- Joins the foot of a hoist's lowering lever to a pair of clamp levers, and also ends the lever's swing.
- Measured from the mid-plane, each side alike: lever foot 0 to 5.5 mm; clamp lever 14.25 to 20.25 mm; a link 20.5 to 25.5 mm; case wall at 26.5 mm.
- Lever foot and clamp levers have 14 mm holes, and all may turn on the pin.
- The links don't hold the pin. Their edges strike it at both ends of the swing.
- Load: 22 kN from the foot, shared by the two clamp levers.
- It goes in from the side before the case is closed. 1,200 a year; oiled, outdoors.

The case walls already stand at both ends, so the pin needs no head, clip or thread. It is a plain round bar, 51 mm long, that floats with 1 mm to each wall. That length reaches across both 5 mm links, and still covers 4 mm of either one when the pin has floated to the other wall.

The foot and the clamp levers stand apart, so the pin is bent: 11 kN × 14.5 mm = 159 N·m, or 600 MPa at 13.9 mm diameter. Mild steel would stay bent. The pin is 42CrMo4, turned from 15 mm bar, hardened and ground, which also suits the rubbing in the holes and the knocks from the links.

At 13.9 mm it has 0.1 mm of play in the 14 mm holes, enough to turn and to be pushed in by hand. Both ends have a 0.5 mm chamfer to lead it through the two clamp levers and the foot.

The part in CadQuery (millimetres):

```python
"""Stop pin."""

import cadquery as cq

PLATE, LEVER_T, GAP = 5, 6, 0.25
LOWER_JAW_HALF = 14
INNER = LOWER_JAW_HALF + GAP  # clamp levers
OUTER = INNER + LEVER_T + GAP  # links
PIN_D = 14
PLAY = 0.1
LEAD = 0.5

# plain, through the foot of the lowering lever; it floats between the side walls
result = (
    cq.Workplane("XY")
    .cylinder(2 * (OUTER + PLATE), (PIN_D - PLAY) / 2)
    .edges("%CIRCLE")
    .chamfer(LEAD)
)
```
